This is the front bearing support of a hand-worked spring drive for 10 kV switches. One design serves three bays, though only one has the trip gear.

Datum: the rotor axis, x right, z up, seen from the front.

- It stands on a flat plate with M6 threads at (±180, ±100). The bay is 498 mm wide inside.
- Two crank shafts at (54, ±93.5), in bushes 30 mm outside, with shoulders 77 mm apart. A spring midway between the bearings forces the shafts apart with 4.6 kN.
- Their 12 mm crank pins pass through at 40 mm radius and must stop after 90°: upper 235° to 325°, lower 35° to 125°.
- Rotor shaft: 16 mm, not borne here.
- Gas gauge, 50 mm, at (-80, 65), stays when the frame comes off. Indicator cut-out 92 x 45 at (-95, -70).
- Trip rocker shaft 12 mm at (137, 75); pawl screw M10 at (-10, 89).
- M6 screws: slide (86, -98.5), (54, -143.5); coil (67, 5), (97, 5); key lock (-66, -124), (-6, -124).
- 900 a year.

The shafts need a second bearing in front of the spring, or they would bend as cantilevers. I fold one 6 mm plate into a hat that bridges the drive: 320 mm wide in front, 344 mm high, with feet out to 396 mm. Its inside depth is 78 mm, which gives the 77 mm shafts 0.5 mm of play at each end.

The spring sits midway, so each shaft loads this plate with 2.3 kN. The two forces pull against each other within the plate, so little of them reaches the feet. Even across the cut-outs about 1000 mm² is left, so the pull is some 2 MPa. The 6 mm is there for bush length, at 2300 / (25 x 6) = 15 MPa, and for threads.

The curved slots, 12.3 mm wide, let the crank pins through, and their ends are the stops. A 54 mm window lets the frame come off over the gauge, so the gas stays in.

Trip holes go into all three, which keeps it one part. S235 is laser-cut, folded and tapped, the seats are reamed, and zinc keeps off rust.

The part in OpenSCAD (millimetres):

```openscad
// Mechanism frame.

$fn = 96;

CLEAR_6 = 6.6;
BULKHEAD_Y = 130;
GAS_GAUGE_AT = [-80, 65];
GAS_GAUGE_D = 50;
GEAR_MODULE = 3;
PINION_TEETH = 24;
WHEEL_TEETH = 48;
DRIVE_ANGLE = 60;
MECHANISM_Y = 40;
MECHANISM_T = 6;
MECHANISM_H = 344;
BACK_PLATE_T = 6;
END_PLAY = 0.5;
SMALL_BUSH = [20, 16];
LARGE_BUSH = [30, 25];
CRANK_R = 40;
CRANK_OPEN = 35;
THROW = 90;
CRANK_PIN_D = 12;
INTERLOCK_SCREWS = [[32, -5], [0, -50]];
ROCKER_X = 137;
ROCKER_Z = 75;
ROCKER_ARM = 70;
ROCKER_JOURNAL = 12;
PAWL_REACH = 50;
KEY_LOCK = [80, 54];
KEY_LOCK_AT = [-36, -124];
TRIP_COIL_X = 82;
INDICATOR_CUTOUT = [92, 45];
INDICATOR_AT = [-95, -70];
HAT_X = 160;     // outside of the side walls
FLANGE_X = 198;  // ends of the flanges
eps = 0.1;

function row(count, pitch, middle = 0) = [for (k = [0 : count - 1]) middle + (k - (count - 1) / 2) * pitch];
function grid(us, vs) = [for (u = us, v = vs) [u, v]];
function polar(radius, angle) = radius * [cos(angle), sin(angle)];
function arc(centre, r, start, end, steps = 24) =
    [for (k = [0 : steps]) centre + polar(r, start + (end - start) * k / steps)];

SWITCH_DRIVE = polar(GEAR_MODULE * (PINION_TEETH + WHEEL_TEETH) / 2, DRIVE_ANGLE);
EARTH_DRIVE = [SWITCH_DRIVE[0], -SWITCH_DRIVE[1]];
DRIVES = [SWITCH_DRIVE, EARTH_DRIVE];
CRANK_CLOSED = 360 - CRANK_OPEN - THROW;
MECHANISM_BOLTS = grid([-180, 180], [-100, 100]);
MECHANISM_FOOT = BULKHEAD_Y - BACK_PLATE_T;
SHOULDER_YS = [MECHANISM_Y + MECHANISM_T + END_PLAY, MECHANISM_FOOT - END_PLAY];
SPRING_Y = (SHOULDER_YS[0] + SHOULDER_YS[1]) / 2;
TRIP_COIL_SCREWS = grid(row(2, 30, TRIP_COIL_X), [ROCKER_Z - ROCKER_ARM]);
FRAME_TAPS = [for (place = INTERLOCK_SCREWS) EARTH_DRIVE + place];
PAWL_ANGLE = CRANK_CLOSED - 270;  // the way in which the closed crank's pin would start back
PAWL_AT = SWITCH_DRIVE + polar(CRANK_R, CRANK_CLOSED) + polar(-PAWL_REACH, PAWL_ANGLE);
KEY_LOCK_SCREWS = grid(row(2, KEY_LOCK[0] - 20, KEY_LOCK_AT[0]), [KEY_LOCK_AT[1]]);

// Extrudes an XZ sketch along Y.
module pad_y(start, end) {
    translate([0, end, 0]) rotate([90, 0, 0]) linear_extrude(end - start) children();
}

module circles(d, places) {
    for (place = places) translate(place) circle(d = d);
}

module crank_slot(centre, start, play, sweep = THROW, r = CRANK_R, d = CRANK_PIN_D) {
    w = d + play;
    polygon(concat(
        arc(centre, r + w / 2, start, start + sweep),
        arc(centre, r - w / 2, start + sweep, start)
    ));
    for (angle = [start, start + sweep])
        translate(centre + polar(r, angle)) rotate(angle) circle(d = w);
}

module crank_stops() {
    crank_slot(SWITCH_DRIVE, CRANK_CLOSED, 0.3);
    crank_slot(EARTH_DRIVE, CRANK_OPEN, 0.3);
}

// The mechanism comes off over the gauge, and the gas stays in.
module gauge_window() {
    circles(GAS_GAUGE_D + 4, [GAS_GAUGE_AT]);
}

// The section of the bent sheet; the inside radius of each bend is the thickness.
module hat_section() {
    t = MECHANISM_T;
    web_bend = [HAT_X - 2 * t, MECHANISM_Y + 2 * t];
    foot_bend = [HAT_X + t, MECHANISM_FOOT - 2 * t];
    for (side = [0, 1]) mirror([side, 0])
        polygon(concat(
            [[0, MECHANISM_Y]],
            arc(web_bend, 2 * t, -90, 0),
            arc(foot_bend, t, 180, 90),
            [[FLANGE_X, MECHANISM_FOOT - t], [FLANGE_X, MECHANISM_FOOT]],
            arc(foot_bend, 2 * t, 90, 180),
            arc(web_bend, t, 0, -90),
            [[0, MECHANISM_Y + t]]
        ));
}

module hat() {
    difference() {
        linear_extrude(MECHANISM_H, center = true) hat_section();

        pad_y(MECHANISM_Y - eps, SPRING_Y) {
            circles(SMALL_BUSH[0], [[0, 0]]);
            circles(LARGE_BUSH[0], DRIVES);
            circles(6, FRAME_TAPS);
            circles(10, [PAWL_AT]);
            circles(CLEAR_6, concat(TRIP_COIL_SCREWS, KEY_LOCK_SCREWS));
            circles(ROCKER_JOURNAL, [[ROCKER_X, ROCKER_Z]]);
            crank_stops();
            gauge_window();
            translate(INDICATOR_AT) square(INDICATOR_CUTOUT, center = true);
        }

        pad_y(SPRING_Y, MECHANISM_FOOT + eps) circles(CLEAR_6, MECHANISM_BOLTS);
    }
}

hat();
```
